Two M8 bolts hold each hollow rear leg of a field robot to a bracket plate. Tightened on the bare tube, they would squash it; this part prevents that.

- Leg: aluminium tube 40 × 40 mm with a 4 mm wall, yield 240 MPa.
- The bracket plate lies on the tube's rear face. The nut bears on its front face, where the hole is 9 mm.
- The rear wall's hole can be opened to as much as 14 mm to suit the part.
- The bolts sit 187 and 362 mm from the tube's open end, out of reach from inside.
- Clamping force: 8 kN for each bolt, since a caster that hits a stone pulls with up to 4 kN.
- Wet surroundings.
- 48 pieces a year.

Nobody can hold a spacer inside the tube that far down, so it has to go in from outside. It passes the rear wall and stands on the inside of the front wall. Its length is therefore 40 - 4 = 36 mm, flush with the rear face, and the clamping force runs from plate to sleeve to front wall.

Stock tube of 12 mm with a 1.5 mm wall leaves a 9 mm bore for the bolt. The ring's area is 49.5 mm², so 8 kN presses the aluminium with 162 MPa, below its yield of 240. A 1 mm wall would press it with 230 MPa.

Stainless 304 tube does not rust inside the wet leg. Sawing against a stop sets the length, and both ends are deburred so that they sit flat.

CAD program (CadQuery, mm):

```python
"""Rear leg sleeve."""

import cadquery as cq

REAR_LEG = 40
REAR_LEG_WALL = 4
LEG_SLEEVE = (12, 1.5)


def crush_sleeve(outside, wall, length):
    """Passes one wall of a tube and stands on the inside of the other, at z = 0."""
    return cq.Workplane("XY").circle(outside / 2).circle(outside / 2 - wall).extrude(length)


REAR_SLEEVE_L = REAR_LEG - REAR_LEG_WALL

result = crush_sleeve(*LEG_SLEEVE, REAR_SLEEVE_L)
```
